Cleaners fill the robot's tank through an opening on each side of its mast. This is the lid for the left one. It should lift off with one hand, stay put while the robot drives, and keep sloshing liquid in.

The tank's top has a sunken floor; take that as zero height, with x and y from the mast's axis and the rear at +y. The filling hole is 62 × 250, corners 12, about (−99, 20). Walls 5 high bound the floor at x = −143 and y = −121.7, and meet in a corner of radius 12. To the rear it is open and ends at the tank's back, y = 165.7. A collar, a rounded hexagon 113 across flats with corners of radius 40 and flats facing left and right, stands on the axis. The right-hand lid comes up to x = +0.3.

Disinfectant wets the underside. 1,000 a year.

No latch is needed if the lid can't slide, so I give it a rim that drops 9 into the filling hole. The rim has 0.4 a side at its top and narrows by 2 degrees, which lets it find the hole and leave the mould. It also turns back liquid that splashes up.

The plate is 3 thick and lies 2 below the surrounding walls, with 0.7 of gap to them. It covers the whole left half of the sunken floor, so no dirt trap is left round the hole, and it is cut out to clear the collar by 0.6. At the centre it stops 0.6 short of the right-hand lid.

At the back the plate reaches y = 169.5, nearly 4 beyond the tank. Fingers lift it there, and no handle stands up. PP takes the disinfectant, and one simple injection mould forms plate and rim together.

The model, in FreeCAD:

```python
"""Left tank cover.

Heights are from the ground under the robot: the tank's sunken floor, the brief's zero, is at LEDGE_Z.
"""

import math

import FreeCAD as App
import Part
from FreeCAD import Vector

WALL = 3  # mouldings
BODY_D = 336
LEDGE_W, LEDGE_FRONT, LEDGE_Z, LEDGE_R = 286, -122, 757, 12
FILLER_X, FILLER_Y, FILLER_W, FILLER_D = 99, 20, 62, 250
COLLAR_AF = 113
COLLAR_R = 40


def tapered(w, d, r, z0, z1, draft, at=(0, 0)):
    """The rounded outline at z0, drawn up or down to z1 while it narrows by the draft."""
    inset = abs(z1 - z0) * math.tan(math.radians(draft))
    start = rounded(w, d, r, (*at, z0))
    end = rounded(w - 2 * inset, d - 2 * inset, r - inset, (*at, z1))
    return Part.makeLoft([start, end], True, True)


def rounded(w, d, r, at):
    corners = []
    for i, (sx, sy) in enumerate([(1, 1), (-1, 1), (-1, -1), (1, -1)]):
        centre = Vector(*at) + Vector(sx * (w / 2 - r), sy * (d / 2 - r), 0)
        angles = [math.radians(90 * i + a) for a in (0, 45, 90)]
        corners.append([centre + Vector(r * math.cos(a), r * math.sin(a), 0) for a in angles])
    edges = []
    for i, points in enumerate(corners):
        edges.append(Part.Arc(*points).toShape())
        edges.append(Part.LineSegment(points[2], corners[(i + 1) % 4][0]).toShape())
    return Part.Wire(edges)


def hexagon(across, radius, z, height):
    corner = across / 2 / math.cos(math.radians(30))
    angles = [math.radians(30 + 60 * i) for i in range(6)]
    points = [Vector(corner * math.cos(a), corner * math.sin(a), z) for a in angles]
    prism = Part.Face(Part.makePolygon(points + points[:1])).extrude(Vector(0, 0, height))
    return prism.makeFillet(radius, [e for e in prism.Edges if e.BoundBox.ZLength > height / 2])


side = -1

length = BODY_D / 2 + 1.5 - LEDGE_FRONT - 1  # its rear edge overhangs, for the fingers
outline = rounded(LEDGE_W - 1.4, length, LEDGE_R, (0, LEDGE_FRONT + 1 + length / 2, LEDGE_Z))
cover = Part.Face(outline).extrude(Vector(0, 0, WALL))
cover = cover.cut(Part.makeBox(400, 400, WALL, Vector(0.3 - 400, -200, LEDGE_Z)))
cover = cover.cut(hexagon(COLLAR_AF + 1.2, COLLAR_R + 0.6, LEDGE_Z, WALL))

at = (FILLER_X, FILLER_Y)  # the rim that drops into the filling hole
rim = tapered(FILLER_W - 0.8, FILLER_D - 0.8, 12, LEDGE_Z, LEDGE_Z - 9, 2, at)
rim = rim.cut(tapered(FILLER_W - 4.2, FILLER_D - 4.2, 10, LEDGE_Z - 9, LEDGE_Z, 2, at))
cover = cover.fuse(rim).removeSplitter()
if side < 0:
    cover = cover.mirror(Vector(0, 0, 0), Vector(1, 0, 0))

result = cover
Part.show(result)
```
